- Needed: the gear that moves both jaws of a gripper, 1,000 a year
- Datum: its front end, on the shaft's axis
- Racks: two, facing each other, module 0.5, 20 degrees, hardened; pitch lines 11 apart; they cover heights from -0.5 to 5.5
- Shaft: 4.98 diameter, with a seat 9 long between a 6 mm shoulder at the rear and a circlip at the front
- Key: 2 x 2 x 8, sunk 1.2 into the shaft
- Torque: 1.7 N m in a grip, 2.6 N m at the motor's peak, up to 3.5 N m when a jaw hits an obstacle at full speed; all of it may fall on one rack
- Motion: 208 degrees to and fro, 5 million grips, greased
- Assembly: the racks are pushed on from the front, where nobody sees the teeth

Pitch lines 11 mm apart at module 0.5 give 22 teeth. The blank is turned from 16MnCr5, the keyway broached and the teeth hobbed; then it is case-hardened and the bore ground. The hard case is for the teeth, the tough core for the thin hub, which has about 1.2 mm left at the keyway's corners.

Only about 4.6 mm of tooth meets the rack. In a grip each side carries 1.7 / 2 / 5.5 mm = 155 N, or about 200 MPa at the tooth root. With a hit of 3.5 N m on one rack it is 3.5 / 0.85 = 4.1 times that, or about 820 MPa, which hardened teeth bear for a rare event. The gear is still 9 mm long, to fill its seat and cover the 8 mm key.

At the front the teeth are cut back to a cone over 0.6 mm, so they drop into the racks when the shaft is turned a little. A 0.2 mm chamfer at the rear of the bore leads it onto the shaft. Teeth are thinned by 0.02 mm for backlash.

CAD program (FreeCAD, mm):

```python
"""Pinion."""

import math
import FreeCAD as App
import Part
from FreeCAD import Vector

MODULE, TEETH, PRESSURE_ANGLE, BACKLASH = 0.5, 22, 20, 0.02
PINION_W = 9
PINION_BORE = 5
PINION_LEAD = 0.2
PINION_TAPER = (1, 0.6)  # across and along: the teeth's ends are pointed for meshing
KEY_W = 2
KEYWAY = 1
PITCH_R = MODULE * TEETH / 2
RACK_PITCH = math.pi * MODULE


def half_section(*points):
    """A section (radius, z) to revolve about Z."""
    corners = [Vector(r, 0, z) for r, z in points]
    return Part.Face(Part.makePolygon(corners + corners[:1]))


base_r = PITCH_R * math.cos(math.radians(PRESSURE_ANGLE))
root_r, tip_r = PITCH_R - 1.25 * MODULE, PITCH_R + MODULE

def involute(r):
    return math.tan(math.acos(base_r / r)) - math.acos(base_r / r)

def flank_point(r, side):
    turn = (RACK_PITCH / 2 - BACKLASH) / 2 / PITCH_R + involute(PITCH_R) - involute(max(r, base_r))
    return Vector(r * math.cos(turn), side * r * math.sin(turn), 0)

def flank(side):
    spline = Part.BSplineCurve()
    spline.interpolate([flank_point(base_r + (tip_r - base_r) * k / 4, side) for k in range(5)])
    line = Part.LineSegment(flank_point(root_r, side), flank_point(base_r, side))
    return [line.toShape(), spline.toShape()]

# one tooth and the root up to the next tooth
tip = Part.Arc(flank_point(tip_r, -1), Vector(tip_r, 0, 0), flank_point(tip_r, 1)).toShape()
half_pitch = math.pi / TEETH
next_tooth = App.Rotation(Vector(0, 0, 1), 360 / TEETH)
root = Part.Arc(flank_point(root_r, 1),
                Vector(root_r * math.cos(half_pitch), root_r * math.sin(half_pitch), 0),
                next_tooth.multVec(flank_point(root_r, -1))).toShape()
tooth = flank(-1) + [tip] + flank(1)[::-1] + [root]

outline = [edge.rotated(Vector(0, 0, 0), Vector(0, 0, 1), 360 / TEETH * i)
           for i in range(TEETH) for edge in tooth]
pinion = Part.Face(Part.Wire(outline)).extrude(Vector(0, 0, PINION_W))

bore, (across, along) = PINION_BORE / 2, PINION_TAPER
blank = half_section((bore, 0), (tip_r - across, 0), (tip_r + across, 2 * along), (tip_r + across, PINION_W),
                     (bore + PINION_LEAD, PINION_W), (bore, PINION_W - PINION_LEAD))
blank = blank.revolve(Vector(0, 0, 0), Vector(0, 0, 1), 360)
pinion = pinion.common(blank)  # the racks are led in from below, the shaft from above
pinion = pinion.cut(Part.makeBox(bore + KEYWAY, KEY_W, PINION_W, Vector(0, -KEY_W / 2, 0)))

result = pinion
Part.show(result)
```
